- Encloses the plug connections on top of a sewer crawler's sealed chassis. 120 a year.
- Datum: middle of the lower front edge; x rearwards, y across, z up.
- Below is a flat 10 mm deck. Its opening is x 8 to 41, y ±26.5. A sealing cord's groove, 1.9 mm wide, runs round x 5.1 to 43.9, y ±32.4, corners 9.4. M4 threads lie under the deck at x 13 and 39, y ±39.5.
- In front is a 5 mm panel with sockets at y −23, 0 and 23, z 19. They are 16 mm across and reach 8 mm back. The panel has M3 clearance holes at (y, z) = (±40, 7), (±40, 28), (±14, 41).
- The main cable's socket enters from behind at y −20, z 19, by an M16 × 1.5 thread.
- Two M4 earth points: one inside, one on the rear at y 15, z 41.
- Side plates stand 92 mm apart.
- 10 m of dirty water outside, air inside.

The box must join three sealed faces without a leak path, so every screw that holds the box or its panel stays outside the sealing cords. I mill it from 6061 and hollow it from below, which leaves one seam at the deck.

The room, 37 × 63 mm and 35 mm high, ends 0.9 mm inside the deck's cord groove. The side walls are 13.5 mm thick and hold the four long M4 screws beyond the cord. Their heads sit in counterbores 27 mm above the deck, so an M4 × 45 passes box and deck and still has 8 mm of thread in the chassis.

Front and rear walls are 6 mm. That gives the M16 × 1.5 thread four turns. One slot, 63 × 17 mm, passes all three sockets and needs a single cord groove, 1.15 mm deep for 1.5 mm cord.

The panel's and earth threads are all blind. The inner earth point goes up into the ceiling, which is 13 mm thick to hold it, the rear earth point and the upper panel screws.

CAD program (OpenSCAD, mm):

```openscad
// Connector box. The brief's datum lies at x = 53, y = 0, z = 108 here; the axes point the same way.

$fn = 96;
eps = 0.01;

SIDES = [-1, 1];  // left, right
// rotations that turn +z to each way
UP = [0, 0, 0];
DOWN = [180, 0, 0];
FORE = [0, -90, 0];
AFT = [0, 90, 0];
CORD_GROOVE = 1.9;
CORD_DEPTH = 1.15;
PITCH = [[3, 0.5], [4, 0.7]];  // ISO metric
CLEARANCE = 4.5;  // M4
DECK_Z = 98;
SEAL_LAND = 0.9;
BAY_CORNER = 8.5;
DECK_T = 10;
DECK_SCREW_Y = 39.5;
DECK_TOP = DECK_Z + DECK_T;
BOX_SCREW_XS = [66, 92];
BOX_FRONT = 48;
BOX_REAR = 102;
BOX_Y = 45;
BOX_EAVES = 141;
BOX_TOP = 156;
BOX_RIDGE = 15;
BOX_WALL = 6;
BOX_ROOM_Y = 31.5;
BOX_CEILING = 143;
BOX_SCREW_Z = 135;
SOCKET_YS = [-23, 0, 23];
SOCKET_Z = 127;
TETHER_Y = -20;
PANEL_T = 5;  // the box's front, which carries the three lead sockets
PANEL_SCREWS = [for (p = [[40, 115], [40, 136], [14, 149]], s = SIDES) [s * p[0], p[1]]];
PANEL_BACK = BOX_FRONT + PANEL_T;
PANEL_WINDOW = 17;
BOND_Y = 15;
BOND_BOX_Z = 149;
EARTH_X = 72;
EARTH_Y = 12;

BOX_SECTION = [
    [-BOX_Y, DECK_TOP], [BOX_Y, DECK_TOP], [BOX_Y, BOX_EAVES],
    [BOX_RIDGE, BOX_TOP], [-BOX_RIDGE, BOX_TOP], [-BOX_Y, BOX_EAVES]
];

// A flat-ended hole from `at` along `way`.
module bore(at, way, d, depth) {
    translate(at) rotate(way)
        translate([0, 0, -eps]) cylinder(d = d, h = depth + eps);
}

// A blind tapped hole, with its drilled pilot and drill point.
module tap(at, way, d, depth) {
    pitch = lookup(d, PITCH);
    pilot = d - pitch;
    deep = depth + 1.6 * pitch;
    translate(at) rotate(way) rotate_extrude()
        polygon([
            [0, -eps], [d / 2, -eps], [d / 2, depth],
            [pilot / 2, depth], [pilot / 2, deep],
            [0, deep + pilot / 2 / tan(59)]
        ]);
}

// A rectangle from x0 to x1 with round corners.
module rounded(x0, x1, half, corner) {
    hull()
        for (x = [x0 + corner, x1 - corner], s = SIDES)
            translate([x, s * (half - corner)]) circle(r = corner);
}

// The way of the sockets and their leads through the box's front wall, across and up.
module panel_window(grow = 0) {
    hull()
        for (y = [SOCKET_YS[0], SOCKET_YS[2]])
            translate([y, SOCKET_Z]) circle(r = PANEL_WINDOW / 2 + grow);
}

// The groove of a sealing cord round the window.
module cord_groove(land = SEAL_LAND) {
    difference() {
        panel_window(land + CORD_GROOVE);
        panel_window(land);
    }
}

// A profile across and up, extruded aft from x.
module extrude_aft(x, length) {
    translate([x, 0, 0]) rotate([90, 0, 90])
        linear_extrude(height = length) children();
}

module box_holes() {
    for (x = BOX_SCREW_XS, s = SIDES) {
        bore([x, s * DECK_SCREW_Y, BOX_TOP], DOWN, 7.5, BOX_TOP - BOX_SCREW_Z);
        bore([x, s * DECK_SCREW_Y, DECK_TOP], UP, CLEARANCE, BOX_SCREW_Z - DECK_TOP + eps);
    }
    for (p = PANEL_SCREWS)
        tap([PANEL_BACK, p[0], p[1]], AFT, 3, 6);
    bore([BOX_REAR, TETHER_Y, SOCKET_Z], FORE, 16, BOX_WALL + 3);
    tap([BOX_REAR, BOND_Y, BOND_BOX_Z], FORE, 4, 8.5);
    tap([EARTH_X, EARTH_Y, BOX_CEILING], UP, 4, 8.5);
}

difference() {
    extrude_aft(PANEL_BACK, BOX_REAR - PANEL_BACK) polygon(BOX_SECTION);
    translate([0, 0, DECK_TOP - eps])
        linear_extrude(height = BOX_CEILING - DECK_TOP + eps)
            rounded(PANEL_BACK + BOX_WALL, BOX_REAR - BOX_WALL, BOX_ROOM_Y, BAY_CORNER);
    extrude_aft(PANEL_BACK - eps, BOX_WALL + BAY_CORNER + eps) panel_window();
    extrude_aft(PANEL_BACK - eps, CORD_DEPTH + eps) cord_groove();
    box_holes();
}
```
